- The user steers a balanced telescope by holding this one grip, often in the dark and with gloves on.
- It stands on the outside of a round tube of 144.5 mm radius.
- On one side, along the tube, a ring's rim stands 3.5 mm proud of the tube. Its edge is 7.5 mm from the centre of the knob's hole.
- The wall there, with its backing, is 6.3 mm thick. It has a 5.5 mm hole and can be reached from inside.
- Push or pull: up to 20 N in any direction.
- It must feel the same from every side, because the hand's angle changes as the tube swings.
- Cold nights, dew.
- Quantity: 3,000 a year.

A grip that feels the same from every side is a ball. I make it 24 mm in diameter, with its centre 17 mm from the tube, which leaves room for gloved fingers below its widest part. A cone runs from an 11 mm foot smoothly into the ball, with no edge to catch a glove. At the height of the rim's edge the cone's radius is 7.1 mm, so it clears the rim by 0.4 mm, more than the 0.25 mm that the screw can shift in its hole. Over the rim, 13.5 mm is left below the ball's widest part.

The material is black acetal, which is tough and less cold to the hand than metal. Moulded solid, a 24 mm ball would sink, so it is turned from rod: neck and thread first, then the ball from the other end.

An M5 x 20 screw from inside passes the 6.3 mm wall and leaves 13.7 mm in the knob, whose thread is 15.5 mm deep. A 20 N side push puts 20 × 17 = 340 N·mm on the foot. Around the 5 mm hole that is about 2.7 MPa, far below what acetal can take.

CAD program (OpenSCAD, mm):

```openscad
// Steering knob.

$fn = 96;

M5 = 0.8;
KNOB_D = 24;
KNOB_NECK_D = 11;
KNOB_REACH = 17;
KNOB_CONE = 24;
KNOB_THREAD_D = 5;
KNOB_THREAD_DEPTH = 15.5;

core = KNOB_THREAD_D - M5;
floor = KNOB_THREAD_DEPTH + 2.5 * M5;

arc_step = 2;
eps = 0.01;

function on_ball(angle) = [
    KNOB_D / 2 * cos(angle),
    KNOB_REACH + KNOB_D / 2 * sin(angle)
];

module knob() {
    rotate_extrude()
        polygon(concat(
            [[0, 0], [KNOB_NECK_D / 2, 0]],
            [for (a = [-KNOB_CONE : arc_step : 90 - arc_step / 2]) on_ball(a)],
            [[0, KNOB_REACH + KNOB_D / 2]]
        ));
}

module thread() {
    rotate_extrude()
        polygon([
            [0, -eps],
            [KNOB_THREAD_D / 2, -eps],
            [KNOB_THREAD_D / 2, KNOB_THREAD_DEPTH],
            [core / 2, KNOB_THREAD_DEPTH],
            [core / 2, floor],
            [0, floor + 0.3 * core]
        ]);
}

difference() {
    knob();
    thread();
}
```
